An inductive safety switch rides on a robot's carriage and tells the press that the robot is outside it. It needs a steel target on the beam below.

Datum: the middle one of three M5 threads in the beam's top, at x = -200, 0 and 200 mm.

- The M12 switch travels along x, 13 mm to one side of the threads. Its face is 7 mm above the beam, and it needs the target about 2 mm away.
- It must see the target without a break from x = -270 to x = 220. The starting point is set on site by ±50 mm, and lies further on for wider presses.
- A second M12 switch travels 15 mm to the other side and must not pass over the target.
- A steel stop begins at x = 336. A rack's pad begins 24.5 mm from the threads on the first switch's side.
- The carriage's buffer holders pass over the threads, 9 mm above the beam.
- Oil mist and plastic dust. 150 a year.

A flat strip does the job, laser cut from 5 mm S235 and blackened. Its thickness leaves the 2 mm that the switch needs.

Setting on site needs slots: three, 5.5 wide, with 100 mm between end centres, which gives the ±50. The strip is 540 long, from -270 to 270 in the middle setting. Pushed fully back, it still ends at 220, so the switch never loses it at the end of travel.

The heads of the M5 button screws rise to 7.75 mm, above the switch's face. The slots therefore lie 13 mm beside the switch's line, and the heads pass its body with about 2 mm to spare. Under the buffer holders they have 1.25 mm; the heads of cap screws, at 10 mm, would strike them. At 26 mm wide, the strip reaches 6 mm beyond that line and stops 2 mm short of the second switch. For a wider press it is sawn shorter.

The part in FreeCAD (millimetres):

```python
"""Zone cam. Its switch runs along y = 0, beside the slots."""

import FreeCAD as App
import Part
from FreeCAD import Vector

CLEARANCE = {3: 3.4, 4: 4.5, 5: 5.5, 6: 6.6, 8: 9, 12: 13.5}
EDGE_BREAK = 0.25  # brushed on: the strip is too large for the tumbler
CAM_W = 12
CAM_T = 5
ZONE_CAM_L, ZONE_CAM_W, ZONE_CAM_PITCH = 540, 26, 200  # under its switch wherever the arm is outside the press
ZONE_SETTING, ZONE_SLOT_Y = 100, 13  # it is set to the press in its slots, and sawn shorter for a wider one


def row(length, pitch, margin=7):
    """Evenly spaced stations about the middle of a length."""
    count = int((length - 2 * margin) // pitch) + 1
    return [(k - (count - 1) / 2) * pitch for k in range(count)]


def slot(x, y, length, width, t):
    """A slot through a sheet so thick, its length taken between the centres of its ends."""
    a, r = length / 2, width / 2
    wire = Part.Wire([
        Part.LineSegment(Vector(x - a, y - r, 0), Vector(x + a, y - r, 0)).toShape(),
        Part.Arc(Vector(x + a, y - r, 0), Vector(x + a + r, y, 0), Vector(x + a, y + r, 0)).toShape(),
        Part.LineSegment(Vector(x + a, y + r, 0), Vector(x - a, y + r, 0)).toShape(),
        Part.Arc(Vector(x - a, y + r, 0), Vector(x - a - r, y, 0), Vector(x - a, y - r, 0)).toShape(),
    ])
    return Part.Face(wire).extrude(Vector(0, 0, t))


def break_edges(sheet, t, size):
    """Breaks the cut edges, on both faces of a sheet so thick. With size 0 they stay as the laser leaves them."""
    if size:
        return sheet.makeChamfer(size, [e for e in sheet.Edges if e.BoundBox.ZLength < t / 2])
    return sheet


edge = EDGE_BREAK

cam = Part.makeBox(ZONE_CAM_L, ZONE_CAM_W, CAM_T, Vector(-ZONE_CAM_L / 2, -CAM_W / 2, 0))
cam = cam.makeFillet(1, [e for e in cam.Edges if e.BoundBox.ZLength > CAM_T / 2])
for x in row(ZONE_CAM_L, ZONE_CAM_PITCH):
    cam = cam.cut(slot(x, ZONE_SLOT_Y, ZONE_SETTING, CLEARANCE[5], CAM_T))
cam = break_edges(cam.Solids[0], CAM_T, edge)

result = cam
Part.show(result)
```
